Two upright side plates join a mower deck's pitch pivot to the cross plates that hold its roll spindle; design one that serves on either side, 8,000 a year, for outdoor use. Measured from the pitch axis, it holds a 28 mm pivot tube at the axis, a 12 mm spring rod 88 mm ahead and 26 mm above, and two 6 mm cross plates, 46 mm high and centred on the axis's height, whose rear faces lie 48 and 108 mm ahead. A fixed stop sleeve of 22 mm diameter, polyurethane of 90 Shore A and 3 mm thick on a 16 mm steel pin, passes through 46 mm below the axis while the plate swings ±10°, and when the deck is lifted each plate carries 158 N acting 300 mm ahead, held by that stop with 1.03 kN.

Everything this plate does lies in one plane, so it is a flat profile laser cut from 6 mm S235, welded to its neighbours and zinc plated. A bar 38 mm deep runs forward from the pivot. Just ahead of the tube it carries 158 N at about 270 mm, or 43 N m, which gives 30 MPa.

A leg hangs below the pivot and holds a curved slot, 22.3 mm wide on a 46 mm radius, whose ends are the pitch stops. Lifting the deck presses the sleeve against the slot's front end, where over 7 mm of steel remains; the rear end has about 4 mm. The 1.03 kN spreads over 22 × 6 mm, or 8 MPa on the sleeve. So thin a layer of this polyurethane has a stiffness of roughly 70 MPa, so its 3 mm wall gives about 0.3 mm, which it bears during a lift.

A small hump carries the spring rod, with nearly 7 mm of metal above its hole. The holes for tube and rod are 0.2 mm over size, so that the parts slide together before welding. The leg's outer corners have a 16 mm radius. The profile has no handed feature, so one part serves both sides.

The part in build123d (millimetres):

```python
"""Yoke arm. x points to the rear, y up and z through the thickness; the pitch axis is at x = 300, y = 197."""

import math
from build123d import *

DRAFT = 1.5  # default angle of lean(); this plate's edges are square
HITCH_HALF, HITCH_T = 124, 3
PITCH_Y, PITCH_Z = 300, 197
PITCH_RANGE = 10
PITCH_STOP_R = 46
BUFFER = (22, 16.1)
YOKE_TUBE = (28, 17, 2 * (HITCH_HALF - HITCH_T - 1.8))
ARM_T = 6
ARM = [(182, 179), (272, 179), (274, 135), (324, 135), (320, 217), (232, 217), (223, 236), (201, 236), (192, 215), (182, 215)]
SPRING_ROD_D = 12
SPRING_FOOT = (212, 223)


def lean(height, angle=DRAFT):
    return height * math.tan(math.radians(angle))


def grown(points, by):
    """An anticlockwise polygon with each side moved outward."""
    pts = [Vector(*p) for p in points]
    normals = [Vector((b - a).Y, -(b - a).X).normalized() for a, b in zip(pts, pts[1:] + pts[:1])]
    return [tuple(p + (m + n) * (by / (1 + m.dot(n))))[:2] for p, m, n in zip(pts, normals[-1:] + normals, normals)]


def outline(points, radii=0):
    """A polygon's wire, with a radius for all corners or for each."""
    pts = [Vector(*p) for p in points]
    radii = radii if isinstance(radii, (list, tuple)) else [radii] * len(pts)
    corners = []
    for a, p, b, r in zip(pts[-1:] + pts, pts, pts[1:] + pts[:1], radii):
        u, v = (a - p).normalized(), (b - p).normalized()
        half = math.radians(u.get_angle(v)) / 2
        corners.append([p + u * (r / math.tan(half)), p + (u + v).normalized() * (r / math.sin(half) - r), p + v * (r / math.tan(half))] if r > 0 else [p])
    edges = []
    for here, there in zip(corners, corners[1:] + corners[:1]):
        edges += [Edge.make_three_point_arc(*here)] if len(here) == 3 else []
        edges += [Edge.make_line(here[-1], there[0])] if (here[-1] - there[0]).length > 1e-5 else []
    return Wire(edges)


def prism(points, start, end, radii=0, flare=0.0, plane=Plane.XY, by=0.0):
    """A polygon on plane, grown by some, from start to end along the normal; it flares toward end by that angle."""
    radii = radii if isinstance(radii, (list, tuple)) else [radii] * len(points)
    wires = [plane.offset(h) * outline(grown(points, g), [max(r + g, 0.3) if r else 0 for r in radii]) for h, g in ((start, by), (end, by + lean(abs(end - start), flare)))]
    return Solid.make_loft(wires, True) if flare else Solid.extrude(Face(wires[0]), plane.z_dir * (end - start))


def arc_slot(centre, radius, angle, swing, width, plane):
    """The way that a stop of that width takes when it swings about centre."""
    with BuildSketch(plane) as slot:
        with BuildLine(mode=Mode.PRIVATE) as path:
            CenterArc(centre, radius, angle - swing, 2 * swing)
        SlotArc(path.edges()[0], width)
    return slot.sketch


with BuildPart() as arm:
    add(prism(ARM, 0, ARM_T, (3, 6, 16, 16, 16, 10, 8, 8, 6, 3)))
    with Locations((PITCH_Y, PITCH_Z)):
        Hole(YOKE_TUBE[0] / 2 + 0.1)
    with Locations(SPRING_FOOT):
        Hole(SPRING_ROD_D / 2 + 0.1)
    extrude(arc_slot((PITCH_Y, PITCH_Z), PITCH_STOP_R, -90, PITCH_RANGE, BUFFER[0] + 0.3, Plane.XY), amount=ARM_T, both=True, mode=Mode.SUBTRACT)

result = arm.part
```
